Needed: 6,000 pivots a year for the finger and thumb joints of a prosthetic hand, which a clinic must be able to take apart with small screwdrivers. Each passes through a stack 10.6 mm wide with reamed 2.5 mm eyes; in a finger these are, from the middle outward, a spacer of 2.7 mm bore, two ears from 2.8 to 3.9 mm and two links from 4.1 to 5.3 mm. The joint turns about 90° under up to 460 N, half on each side, and must not be clamped. In one of the two thumb joints the ends lie in round wells of 4.8 mm diameter.

To come apart from outside, the joint gets a pin with a slotted head at one end and an M1.6 thread for a small screw at the other. The shank is 10.8 mm long under the head. The screw tightens against the pin's own end, and 0.2 mm of play remains across the stack however hard it is turned.

The shank is ground to 2.45 mm for 0.05 mm of play in the eyes. The head is 3.8 mm wide, which covers the eye and still fits the well, and 1.3 mm high, with a slot 0.5 mm wide and 0.6 mm deep.

The threaded end is the weak one, with a wall of 0.42 mm. There 230 N gives 85 MPa in shear and, over the 1.35 mm between the middles of link and ear, about 260 MPa in bending. That calls for hardened steel, and sweat calls for stainless, hence 420. The blank is cold headed and tapped before hardening.

The model, in build123d:

```python
"""Pivot pin."""

from collections import namedtuple
from build123d import *

PIVOT, PIVOT_PLAY, PIVOT_HEAD, CURL_HEAD, PIVOT_HEAD_H, SLOT_W, SLOT_DEPTH = 2.5, 0.05, 3.8, 3.3, 1.3, 0.5, 0.6
PLAY, CAST_PLAY = 0.1, 0.2  # a side, between machined and between cast cheeks
LEAD_IN = 0.2
PITCH = {1.6: 0.35, 2: 0.4, 2.5: 0.45, 3: 0.5, 4: 0.7}
CHEEK = 2.7
EAR = 3.9
LINK_T = 1.2
LINK_Y = (EAR + CAST_PLAY, EAR + CAST_PLAY + LINK_T)
GRIP, CURL_GRIP = LINK_Y[1] + PLAY, CHEEK + PLAY
Z = Vector(0, 0, 1)
HIGH = (Align.CENTER, Align.CENTER, Align.MAX)


def facing(at, way):
    """A place whose z points this way."""
    return Plane(at, z_dir=way).location


def outline(points, plane=Plane.XY):
    """A polygon; a third number rounds that corner."""
    with BuildSketch(plane) as sketch:
        corners = [p[:2] for p in points]
        turn = sum(a[0] * b[1] - a[1] * b[0] for a, b in zip(corners, corners[1:] + corners[:1]))
        Polygon(*(corners if turn > 0 else corners[::-1]), align=None)
        for p in points:
            if len(p) > 2:
                fillet(sketch.vertices().sort_by_distance((*p[:2], 0))[0], p[2])
    return sketch.sketch


def turned(profile):
    """A piece that is all round, from its half section (radius, z)."""
    with BuildPart() as part:
        revolve(outline(profile, Plane.XZ), Axis.Z)
    return part.part


Bore = namedtuple("Bore", "at along d depth kind sink beyond", defaults=("drill", 0, 1))  # kind: drill, ream or tap; beyond: tap drill under the thread


def drill(bores):
    """Cuts holes, with their drill points and countersinks, in the piece that is being built."""
    for b in bores:
        core, deep = ((b.d - PITCH[b.d]) / 2, b.depth + b.beyond) if b.kind == "tap" else (b.d / 2, b.depth)
        mouth = [(b.sink / 2, -0.3), (b.sink / 2, 0), (b.d / 2, (b.sink - b.d) / 2)] if b.sink else [(b.d / 2, -0.3)]
        thread = [(b.d / 2, b.depth), (core, b.depth)] if b.kind == "tap" else []
        add(turned([(0, -0.3), *mouth, *thread, (core, deep), (0, deep + 0.6 * core)]).moved(facing(b.at, b.along)), mode=Mode.SUBTRACT)


PIVOT_R = (PIVOT - PIVOT_PLAY) / 2
PIVOT_CROWN, CURL_CROWN = ([(head / 2, 0), (head / 2, PIVOT_HEAD_H - 0.4), (head / 2 - 0.4, PIVOT_HEAD_H)] for head in (PIVOT_HEAD, CURL_HEAD))
PIVOT_SHANK, CURL_SHANK = ([(PIVOT_R - LEAD_IN, -2 * grip), (PIVOT_R, 0.3 - 2 * grip), (PIVOT_R, 0)] for grip in (GRIP, CURL_GRIP))
PIVOT_TAP, CURL_TAP = (Bore((0, 0, -2 * grip), Z, 1.6, 3.7, "tap") for grip in (GRIP, CURL_GRIP))
shank = PIVOT_SHANK
crown = PIVOT_CROWN
holes = [PIVOT_TAP]

with BuildPart() as screw:
    revolve(outline([(0, shank[0][1]), *shank, *crown, (0, PIVOT_HEAD_H)], Plane.XZ), Axis.Z)
    with Locations((0, 0, PIVOT_HEAD_H)):
        Box(2 * PIVOT_HEAD, SLOT_W, SLOT_DEPTH, align=HIGH, mode=Mode.SUBTRACT)
    drill(holes)

result = screw.part
```
